A servo rotor has to be balanced for 5000 rpm by cutting metal away near both ends, but not from its magnets or cores. One ring at each end gives that metal: two per motor, 12,000 a year. It grips a ground steel seat of 24.03 mm, with 3 mm of length between the shaft's collar and the rotor's end face in front and 4 mm behind the other end face. In front, the 1.5 mm next to the collar is a grinding relief 0.2 mm deep, so the ring there grips on the other 1.5 mm only. Both rings must still grip with the rotor at 150 °C. Each end face holds magnets between radius 21 and 25.3 mm, north and south in turn, and the ring turns inside a 52 mm bore.

The ring touches the ends of the magnets, so ordinary steel would lead flux from pole to pole and waste it. Non-magnetic stainless does not. The shape is a plain disc with a hole, which is pressed and sintered, then bored.

Stainless grows more than the shaft: 24 × 5e-6 × 130 is about 0.016 mm by 150 °C. The bore is therefore 23.99 mm, 0.04 mm tight when cold, and more than half of that remains when hot. A 0.6 mm lead-in on one side starts it on the seat.

Balancing cuts count for more the farther out they are, so the ring is 48 mm across. That still keeps it 1.3 mm inside the magnets' crowns and 2 mm from the bore around it. It is 3 mm thick, which fills the room beside the collar.

The part in build123d (millimetres):

```python
"""Balance ring."""

from build123d import *

LEAD_IN = 0.6
CORE_BORE = 24
CORE_FIT = 0.03
RING_D = 48
RING_T = 3
RING_FIT = 0.04  # tighter than the cores, as the stainless rings grow more than the warm shaft
RING_BORE = CORE_BORE + CORE_FIT - RING_FIT


def section(points, plane=Plane.XZ):
    """A closed outline, by default (radius, z) for a revolve. A third number rounds that corner."""
    with BuildSketch() as sketch:
        with BuildLine():
            Polyline(*[p[:2] for p in points], close=True)
        make_face()
        for p in (p for p in points if len(p) > 2):
            fillet(sketch.vertices().sort_by_distance((*p[:2], 0))[0], p[2])
    return plane * sketch.sketch


def seat_bore(bore, length, far_lead_in=0):
    r = bore / 2
    far = [(r, length - far_lead_in), (r + far_lead_in, length)] if far_lead_in else [(r, length)]
    return section([(0, 0), (r + LEAD_IN, 0), (r, LEAD_IN), *far, (0, length)])


with BuildPart() as ring:
    with BuildSketch():
        Circle(RING_D / 2)
    extrude(amount=RING_T)
    revolve(seat_bore(RING_BORE, RING_T), Axis.Z, mode=Mode.SUBTRACT)

result = ring.part
```
